- Holds two inductive switches under the moving carriage of a robot track, where they sense a fixed steel flag.
- Datum: x = 0 at the flag's face, z = 0 at the carriage's underside, y = 0 midway between the switches.
- Switches: M12 x 1, 55 long, lying along x at z = -53, tips at x = 2. Each is held by two nuts, 18 across flats and 6 thick.
- Their trip points lie 170 apart along y, each adjustable by 4 either way.
- Carriage: M5 threads from below at x = 46, y = ±50.
- Stay between x = 5 and x = 80; other equipment begins there.
- Loads: the switches' own 30 g each, under braking at 5.6 m/s².
- Weld spatter and dust. 400 a year.

The switches weigh almost nothing; what counts is that their trip points can be set and then stay put. A single bracket for both keeps their spacing in one piece.

It is 3 mm sheet steel with one bend. The upper flange is 40 wide and takes two M5 screws, 26 mm behind the upright face. That face stands at x = 20, so the front nuts stay 14 mm clear of the flag. It hangs down 70 mm, enough for the nuts to bear both above and below a slot at 53.

Each switch sits in a lying slot of 22 x 12.5. That lets it move 5 mm either way along the track, while its height stays fixed. The slots are centred on ±85, and the length of 206 leaves 7 mm of metal beyond each.

Slots and holes are laser-cut in the flat, before the bend. Tumbling takes the edges off, and powder coating keeps rust away.

CAD program (OpenSCAD, mm):

```openscad
// Switch hanger. Carries the two switches of one end, in slots that set their trip points.
// Here x = 0 is the upright's front face, 20 mm from the flag's; y and z start where the brief's do.

$fn = 96;

PLATE_LOW = 315;
// how far ahead of the buffers the limit switch and the speed check switch of each end meet their flag
LIMIT_AHEAD = 35;
CHECK_AHEAD = 205;
HANGER_T = 3;
HANGER_L = 206;
HANGER_H = 70;
HANGER_W = 40;
HANGER_SLOT = [22, 12.5];
HANGER_SCREW_X = 26;
HANGER_SCREWS = 100;
SWITCH_PITCH = CHECK_AHEAD - LIMIT_AHEAD;
SWITCH_Z = 262;
CLEAR_M5 = 5.5;
eps = 0.01;

function row(count, pitch, middle = 0) =
    [for (k = [0 : count - 1]) middle + (k - (count - 1) / 2) * pitch];

function arc(centre, r, from, to, steps = 24) =
    [for (k = [0 : steps])
        let (a = from + (to - from) * k / steps)
        centre + r * [cos(a), sin(a)]];

// An upright leg and a top flange, joined by a bend of inner radius r.
module bent(h, w, t, r, length) {
    centre = [r + t, -r - t];
    rotate([90, 0, 0])
        linear_extrude(length, center = true)
            polygon(concat(
                [[0, -h]],
                arc(centre, r + t, 180, 90),
                [[w, 0], [w, -t]],
                arc(centre, r, 90, 180),
                [[t, -h]]
            ));
}

module slot_overall(size) {
    hull()
        for (x = row(2, size[0] - size[1]))
            translate([x, 0]) circle(d = size[1]);
}

difference() {
    bent(HANGER_H, HANGER_W, HANGER_T, HANGER_T, HANGER_L);

    for (y = row(2, HANGER_SCREWS))
        translate([HANGER_SCREW_X, y, -HANGER_T - eps])
            cylinder(d = CLEAR_M5, h = HANGER_T + 2 * eps);

    for (y = row(2, SWITCH_PITCH))
        translate([-eps, y, SWITCH_Z - PLATE_LOW])
            rotate([90, 0, 90])
                linear_extrude(HANGER_T + 2 * eps)
                    slot_overall(HANGER_SLOT);
}
```
